A folding foot pump stands on two upright sides; this is one of them. Measure x from the hinge end of the base and z from the floor, in mm.

- Holds three cross pins at (22, 24), (63, 17.5) and (265.5, 31.5). Each ends in a stub 7 in diameter and 2 long, beyond a 9.5 shoulder, with an M5 screw from outside.
- The cylinders pull the first and last pins apart with 970 N on this side.
- Stands in two rubber feet 11 high, at x = 0 to 64 and 228 to 300. Their pockets go down to z = 4 and widen downward, from 52 to 53.8 long and from 60 to 61.8.
- Guides a latch shank, 7.5 square, from x = 221.5 (open) to 208 (shut) at z = 53.5. A spring finger 5.5 wide, its nose 16 from the shank's axis toward the toe, must click at both ends.
- Wet floors and salt; low mass.
- 100,000 a year.

The pull lies in the plane of the part, so flat sheet is enough: S355, stamped and powder coated. At 2.28 mm it stands 0.28 mm proud of the 2 mm stubs, so the screws clamp it against the pins' shoulders. The 7.3 mm holes leave room for the coat.

Three windows save about 58 g. The strip under them is weakest at the middle pin's hole, which leaves 8 mm of height; if it took all 970 N, it would see 53 MPa there.

The bottom edge ends in two tabs that widen by 0.9 mm at each end, so the rubber feet hold on them like barbs.

The latch runs in a slot 21 x 7.9 mm, which gives the 7.5 mm shank its 13.5 mm of travel. With the latch open, the finger's nose drops into a small window of its own, 4.5 x 8 mm. With it shut, the nose drops into the toe end of the slot, so no third opening is needed. All corners are rounded for the punches.

CAD program (CadQuery, mm):

```python
"""Side plate, drawn flat: x from the hinge end, y up from the floor (the brief's z), thickness along z."""

import cadquery as cq
from math import cos, radians, tan

HINGE = (22, 24)
SPRING_PIN = (63, 17.5)
TOE = (265.5, 31.5)
BASE_L = 300
SHEET = 2.28
SOLE = 4
FOOT_H = 11
FOOT_END = 6
TAB_BARB = 0.9
HINGE_FOOT = 64
TOE_FOOT = 72


def tab(start, length):
    """Corners of the barbed tab that a foot is pushed on."""
    left, right, top = start + FOOT_END, start + length - FOOT_END, FOOT_H + 0.2
    return [(left, top, 1.2), (left - TAB_BARB, SOLE, 1.2), (right + TAB_BARB, SOLE, 1.2), (right, top, 1.2)]


PLATE = [*tab(0, HINGE_FOOT), (68, FOOT_H + 0.2, 10), (78, 14, 10), (214, 14, 20), (226, FOOT_H + 0.2, 10), *tab(BASE_L - TOE_FOOT, TOE_FOOT),
         (258.5, 76.5, 55), (50, 61.5, 10), (28, 47.5, 35), (18.5, 30, 10), (7, 16, 8)]
WINDOWS = [[(38, 26.5, 6), (104.5, 26.5, 4), (104.5, 46.5, 5), (44, 43.5, 6)],
           [(119, 26.5, 4), (170.5, 26.5, 4), (170.5, 46.5, 5), (119, 46.5, 4)],
           [(185, 26, 4), (250, 26, 4), (243, 42, 5), (185, 45.5, 4)]]
STUB_HOLE = 7.3
LATCH, LATCH_TRAVEL = (221.5, 53.5), 13.5  # the shank's axis with the latch open, and its travel toward the hinge end
SHANK = 7.5
SHANK_PLAY = 0.4
LATCH_PLAY = 0.35
LEAF_T = 0.38
LEAF_W = 5.5
LEAF_SLOPES = (23, 37)
LEAF_TIP = 1


def outline(corners):
    """A sketch through corners (x, y, radius)."""
    sketch = cq.Sketch().polygon([(x, y) for x, y, _ in (*corners, corners[0])])
    for x, y, radius in corners:
        sketch.reset().vertices(cq.selectors.NearestToPointSelector((x, y, 0))).fillet(radius)
    return sketch.reset()


def oblong(length, width, radius, x=0, y=0):
    return [(x + i * length / 2, y + j * width / 2, radius) for i, j in ((-1, -1), (1, -1), (1, 1), (-1, 1))]


FLANKS = [(LEAF_TIP - LATCH_PLAY + LEAF_T / 2 / cos(radians(slope))) / tan(radians(slope)) for slope in LEAF_SLOPES]
NOSE = (LATCH_TRAVEL + SHANK / 2 - FLANKS[1], LEAF_TIP)
LATCH_SLOTS = [oblong(SHANK + LATCH_TRAVEL, SHANK + SHANK_PLAY, 1.2, LATCH[0] - LATCH_TRAVEL / 2, LATCH[1]),
               oblong(4.5, LEAF_W + 2.5, 1.2, LATCH[0] + NOSE[0] - FLANKS[0] + 4.5 / 2, LATCH[1])]

# flat also where it enters the feet
plate = cq.Workplane("XY").placeSketch(outline(PLATE)).extrude(SHEET)
for opening in (*WINDOWS, *LATCH_SLOTS):
    plate = plate.cut(cq.Workplane("XY").placeSketch(outline(opening)).extrude(SHEET, both=True))
plate = plate.cut(
    cq.Workplane("XY").pushPoints([HINGE, SPRING_PIN, TOE]).circle(STUB_HOLE / 2).extrude(SHEET, both=True)
)

result = plate
```
